Toy robot, ankle joint: the foot swings through about 15° against the shin. One piece should be the joint's pin and also cover its outer side with a rounded boss.

Heights are from the shin's inner wall, where the pin ends.

- That wall is 1.5 mm thick, with a 2.4 mm hole. A 2.2 × 6.5 mm tapping screw comes through it from the inner side. Around the hole stands a socket 1.5 mm high, 4.7 mm wide at its floor, that holds the pin's end sideways.
- Foot: a tube from 1.7 to 22.7 mm, bored with 0.7° of taper a side, 4.66 mm at its narrow inner end.
- Shin, outer side: a round seat 19.4 mm across at 24.6 mm, with a hole that clears the pin. Shin and foot leave a space 20.6 mm across over it.
- Load: 6 N in walking, perhaps 100 N in a fall.
- Visible surface, no sharp edges.
- Yearly need: 300,000.

The screw pulls the pin's end against the shin's inner wall, so one screw on the hidden side holds the whole joint, and the outside stays smooth.

I mould cap and pin as one piece in ABS. The pin is 4.5 mm at its tip and widens by 0.7° a side, the same taper as the foot's bore, so it leaves its mould and still bears along the tube with 0.12 mm of play. Supported at both ends over about 22 mm, it sees 100 × 22/8 = 275 N mm in a fall, or 31 MPa at 4.5 mm diameter. Walking gives about 2 MPa.

The cap is 20 mm across, which leaves 0.3 mm to the shin and the foot around it. Its rim stops 0.15 mm above the seat, so that the pin's end, not the rim, takes the screw's pull. Inside it is hollow with a wall of 1.4 mm at the side and up to 2 mm in the dome, because a solid dome would sink as it cools.

The pin is solid and 5.3 mm thick where it meets the dome. Only about 1.2 mm, 60% of the dome's 2 mm, would leave no mark, so on a plain dome a sink would show right in the middle. I put a shallow dish there, 8 mm across and 0.3 mm deep: it is wider than the pin and hollow like the sink, which only deepens it a little. It leaves 1.5 mm of wall around the pin.

Side and dome meet at about 129°, which without a radius would be a sharp edge in plain reach of a child's fingers. That edge and the dish's rim have a radius of 0.5 mm.

The part in FreeCAD (millimetres):

```python
"""Ankle cap. Its axis is y, which points outward; the brief's zero height lies at y = 13.5."""

import math
import FreeCAD as App
import Part
from FreeCAD import Vector

DRAFT = math.tan(math.radians(0.7))
SCREW_D = 2.2
SCREW_L = 6.5
PILOT = 1.6
GRIP = 1.5
CAP_STEM = 4.5
PIVOT_SEAT = 12
ANKLE_CAP_D = 20
ANKLE_SEAT = 38.1

Y = Vector(0, 1, 0)


def turned(h0, d0, h1, d1):
    """A round feature about y, d0 across at h0 and d1 across at h1."""
    return Part.makeCone(d0 / 2, d1 / 2, h1 - h0, Vector(0, h0, 0), Y)


def dome_radius(d, rise):
    """The sphere's radius for a spherical cap, d across at its base."""
    return (d * d / 4 + rise * rise) / (2 * rise)


def domed_cap(d, foot, shoulder, top, tip):
    """A hollow domed cap whose stem is a hinge pin."""
    shoulder_d = d - 2 * DRAFT * (shoulder - foot)
    skirt = turned(foot, d, shoulder, shoulder_d)
    r = dome_radius(shoulder_d, top - shoulder)
    base_angle = math.degrees(math.asin((shoulder - top + r) / r))
    dome = Part.makeSphere(r, Vector(0, top - r, 0), Y, base_angle, 90, 360)
    cap = skirt.fuse(dome).removeSplitter()

    cap = cap.cut(turned(foot - 0.1, d - 2.8, shoulder - 0.7, d - 3.1))
    cap = cap.cut(turned(shoulder - 0.7, d - 3.1, top - 1.9, 4))

    root = top - 1
    stem = turned(tip, CAP_STEM, root, CAP_STEM + 2 * DRAFT * (root - tip))
    cap = cap.fuse(stem).removeSplitter()

    # the screw's pilot hole, with a lead-in at the tip
    end, wide = tip - GRIP + SCREW_L + 0.7, PILOT + 2 * DRAFT * SCREW_L
    cap = cap.cut(turned(tip - 0.01, SCREW_D, tip + 0.3, wide))
    return cap.cut(turned(tip + 0.3, wide, end, PILOT))


def make_ankle_cap():
    shoulder, top = 46.6, 50
    cap = domed_cap(ANKLE_CAP_D, ANKLE_SEAT + 0.15, shoulder, top, PIVOT_SEAT + GRIP)
    r = dome_radius(14.6, 1)
    cap = cap.cut(Part.makeSphere(r, Vector(0, top - 0.8 + r, 0), Y))  # leaves a dish 8 across, which hides the sink over the pin
    cap = cap.removeSplitter().Solids[0]
    edges = [e for e in cap.Edges if min(abs(e.CenterOfMass.y - y) for y in (shoulder, top - 0.5)) < 0.05]
    return cap.makeFillet(0.5, edges)  # the dome's edge and the dish's rim


result = make_ankle_cap()
Part.show(result)
```
